Because a gear-cutting machine's column carries its head far out in front, a sprung roller shoe at the rear of each of its two ways presses up under the way with 30 kN, and this block hangs that shoe from the column. From the way's outer edge and underside: the shoe, 27 wide, 105 long and 40 high under load (41.5 free), has its middle 19 in; the column's lip spans at least 23 to 100 out, level with the underside, and two M20 screws come down through it 68 out and 60 apart and reach 35 below it; a buffer 50 across and 30 long, lying crosswise with its middle 25 in and 30 down, meets the block's rear end when the column is drawn back. A chip gutter leaves room to 115 down and 120 out, the way's seat begins 40 in, and sixteen blocks are needed a year.

The block is a short bracket with a heavy load on its nose, so it is milled from solid C45 bar, 138 by 120 by 85, and blackened.

The shoe stands in a pocket whose floor lies 40 below the lip's face. When the screws have drawn the block up to the lip, the springs are pressed in by 1.5 and give their 30 kN; nothing has to be measured.

The load pries about the block's outer edge: 30 kN × 119 / 32 = 112 kN, or 56 kN in each M20. They reach 35 into threads 40 deep, which is 1.75 times the diameter and ample in steel. Between them the block carries 30 kN × 87 = 2.6 kN·m on 80 by 85 of metal, which is 27 MPa.

Above the pocket a step 30 deep keeps the nose clear of the way. Below the step the rear end is a flat face, and there it meets the lower half of the buffer. The top 10 of that face is only the pocket's end wall, 7.4 thick; below it the block is solid.

CAD program (build123d, mm):

```python
"""Hold-down block. As its screws draw it up to the column's lip, it loads the springs of the roller shoe in its pocket.

x runs outward from the way's outer edge, y along the way from the block's middle, z up from the way's top face, which lies 60 above its underside.
"""

import math
from typing import NamedTuple
from build123d import *

PLAY = 0.04
PITCH = {4: 0.7, 5: 0.8, 6: 1, 8: 1.25, 10: 1.5, 12: 1.75, 14: 2, 16: 2, 20: 2.5, 24: 3, 30: 3.5, 42: 4.5}
G18 = (9.73, 0.907)
G14 = (13.16, 1.337)
G12 = (20.96, 1.814)
G34 = (26.44, 1.814)
PORT = {G18: (8.8, 10, 5), G14: (11.8, 13, 7), G12: (19, 15, 10), G34: (24.5, 17, 12)}  # ISO 1179 ports: core, depth of the thread; a DIN 906 plug's key
WAY_T = 60
LINER_T = 3
LIP_W = 100
KEEP_HOOK = 38
KEEP_PITCH = 150
HOLD_DOWN_L, HOLD_DOWN_H, SHOE, SHOE_SINK = 120, 85, (27, 105, 40), 10  # at the rear of each X guide a roller shoe presses up under the way with 30 kN
CUT, ADD = Mode.SUBTRACT, Mode.ADD
PX = (1, 0, 0)
PY = (0, 1, 0)
UP = (0, 0, 1)
SIDES = (-1, 1)


def on(frames, places):
    """Each of the places in each of the frames."""
    listed = lambda v: v if isinstance(v, list) else [v]
    return [frame * place for frame in listed(frames) for place in listed(places)]


class Screws(NamedTuple):
    """A screwed joint. Each place lies under a head; the thread begins at grip below it."""
    d: int
    length: float
    grip: float
    places: list
    coarse: bool = False  # wider holes, where the screws of a sheet stand far apart

    def on(self, frames):
        return self._replace(places=on(frames, self.places))

    def seen_from(self, frame):
        return self.on(frame.inverse())


class Holes(NamedTuple):
    """Like holes. Each place lies at a mouth and points out of it."""
    d: float
    depth: float
    places: list
    thread: tuple = ()  # diameter, pitch, depth
    seat: tuple = ()  # a counterbore above the mouth: diameter, height
    fit: bool = False  # reamed or bored

    on, seen_from = Screws.on, Screws.seen_from


def block(x0, x1, y0, y1, z0, z1, mode=ADD):
    with Locations(((x0 + x1) / 2, (y0 + y1) / 2, (z0 + z1) / 2)):
        Box(abs(x1 - x0), abs(y1 - y0), abs(z1 - z0), mode=mode)


def tapping(joint, through=0):
    """Tapped holes for a screwed joint: blind, or through a wall of that thickness."""
    pitch = PITCH[joint.d]
    deep = through or joint.length - joint.grip + math.ceil(2 * pitch)
    return Holes(round(joint.d - pitch, 1), through or deep + math.ceil(3 * pitch), on(joint.places, Pos(0, 0, -joint.grip)), (joint.d, pitch, deep))


def core_of(thread):
    """Diameter and depth of the hole that a blind thread is tapped in."""
    d, pitch, deep = thread
    return PORT[d, pitch][0] if (d, pitch) in PORT else round(d - pitch, 1), deep + math.ceil(3 * pitch)


def hole_section(holes):
    """Half the section of a hole: counterbore, thread, its core, and the drilling that goes on."""
    steps, top = [(holes.d, holes.depth)], holes.seat[1] if holes.seat else 0
    if holes.thread:
        core = core_of(holes.thread)
        steps = [holes.thread[::2], *[core] * (core[0] > holes.d), *steps]
    points = [(0, top)]
    for d, depth in [(holes.seat[0], 0), *steps] if holes.seat else steps:
        if -depth < points[-1][1]:
            points += [(d / 2, points[-1][1]), (d / 2, -depth)]
    return points + [(0, points[-1][1])]


def drill(*sets):
    forms = [Solid.revolve(outline(Plane.XZ, hole_section(holes)).face(), 360, Axis.Z) for holes in sets]
    add([place * form for holes, form in zip(sets, forms) for place in holes.places], mode=CUT)


def tap(joint, through=0):
    drill(tapping(joint, through))


def outline(plane, points):
    """A polygon on a plane; a third number on a point rounds that corner."""
    with BuildSketch(plane) as sketch:
        Polygon(*[p[:2] for p in points], align=None)
        for radius in sorted({p[2] for p in points if len(p) > 2 and p[2]}):
            corners = [p[:2] for p in points if p[2:] == (radius,)]
            fillet([v for v in sketch.vertices() if any(math.dist((v.X, v.Y), c) < 1e-4 for c in corners)], radius)
    return sketch.sketch


def square_to(axis, a):
    """The sketch plane across an axis, and that axis. Sketch points are X: (y, z), Y: (x, z), Z: (x, y)."""
    return {"X": (Plane.YZ.offset(a), PX), "Y": (Plane.XZ.offset(-a), PY), "Z": (Plane.XY.offset(a), UP)}[axis]


def prism(axis, points, a0, a1, mode=ADD):
    plane, way = square_to(axis, min(a0, a1))
    extrude(outline(plane, points), amount=abs(a1 - a0), dir=way, mode=mode)


def oblong(u0, u1, v0, v1, radius=0):
    return [(u0, v0, radius), (u1, v0, radius), (u1, v1, radius), (u0, v1, radius)]


KEEP_SCREWS = Screws(20, 180, 145, [Pos(52, (k - 2.5) * KEEP_PITCH, 145 - WAY_T - PLAY) for k in range(6)])
HOLD_DOWN_SCREWS = KEEP_SCREWS._replace(places=[Pos(68, s * 30, KEEP_SCREWS.grip - WAY_T - PLAY) for s in SIDES])


def shoe_outline(play=0):
    wide, long = SHOE[0] / 2 + play, SHOE[1] / 2 + play
    return oblong(-KEEP_HOOK / 2 - wide, wide - KEEP_HOOK / 2, -long, long, 8 + play)


seat, floor = -WAY_T - PLAY, -WAY_T - SHOE[2]
with BuildPart() as hold_down:
    block(-KEEP_HOOK, LIP_W, -HOLD_DOWN_L / 2, HOLD_DOWN_L / 2, seat - HOLD_DOWN_H, seat)
    block(-KEEP_HOOK, LINER_T, -HOLD_DOWN_L / 2, HOLD_DOWN_L / 2, floor + SHOE_SINK, seat, CUT)
    prism("Z", shoe_outline(0.1), floor, seat, CUT)
    tap(HOLD_DOWN_SCREWS)

result = hold_down.part
```
